Wires from a robot's next link enter each joint at the side and rise to its circuit board. Their plugs must not feel any pull.
- Wires, side by side in a row square to the joint's radius: 1.8, 1.8 and 2.4 mm, touching. The middle of the two thin ones is the datum.
- Plugs are already on both ends.
- The holder is a still plate 1.9 mm thick, with a notch 13 mm wide that is centred on the datum and open outward. Its floor is 4 mm inward of the datum, its arms end 2 mm outward, and its inner corners have a 2 mm radius.
- In the smallest joint the datum is 26.5 mm from the axis, and a round wall stands at radius 30 mm.
- One pattern for all joints, fitted by hand.
- 3,000 a year.

With plugs already on, the wires must enter from an edge. I put that mouth, 1.2 mm wide, on the inward edge: once the clamp is pushed into the notch, the notch's floor closes it and the wires can't work out.

It is cut from 2 mm NBR sheet by water jet. A steel-rule die can't form this outline: its rules are about 0.7 mm thick, the mouth is only 1.2 mm wide, and the round opening widens the slot by just 0.2 mm a side. At 13.6 mm wide in a 13 mm notch, it is squeezed by 0.6 mm and stays put without a screw.

The wires lie in a slot 5.8 × 1.7 mm, slightly smaller than their row, with a 2.1 mm round opening at one end for the thicker cable. A plain slot would crush that one or hold the others loosely.

From the datum the clamp reaches 4 mm inward and 2.8 mm outward, just past the notch's arms. Its corners have a 2 mm radius, which fits the notch and keeps them inside the 30 mm wall of the smallest joint.

The part in CadQuery (millimetres):

```python
"""Port clamp. Slips over the wires by its mouth, which the floor of the holder's notch then closes. The origin is the datum, at the holder's underside; +X points outward."""

import cadquery as cq

CLAMP, CLAMP_TIGHT, CLAMP_MOUTH = 2, 0.6, 1.2  # thickness, squeeze in the notch, width of the mouth
CLAMP_SLOT = (5.8, 1.7)
CLAMP_NOSE = 2.8
NOTCH_WIDTH = 13
NOTCH_DEPTH = 4
WIRE_D = 1.8
BUS_D = 2.4
PORT_ROW = {"plus": WIRE_D / 2, "minus": -WIRE_D / 2, "bus": -WIRE_D - BUS_D / 2}

slot = cq.Workplane("XY").moveTo(0, -BUS_D / 2).slot2D(*CLAMP_SLOT, angle=90).extrude(CLAMP)
mouth = cq.Workplane("XY").moveTo(-NOTCH_DEPTH / 2, -BUS_D / 2).rect(NOTCH_DEPTH, CLAMP_MOUTH).extrude(CLAMP)
bus = cq.Workplane("XY").moveTo(0, PORT_ROW["bus"]).circle((BUS_D - CLAMP_TIGHT / 2) / 2).extrude(CLAMP)

clamp = (
    cq.Workplane("XY")
    .moveTo((CLAMP_NOSE - NOTCH_DEPTH) / 2, 0)
    .rect(NOTCH_DEPTH + CLAMP_NOSE, NOTCH_WIDTH + CLAMP_TIGHT)
    .extrude(CLAMP)
    .edges("|Z")
    .fillet(2)
    .cut(slot)
    .cut(mouth)
    .cut(bus)
)

result = clamp
```
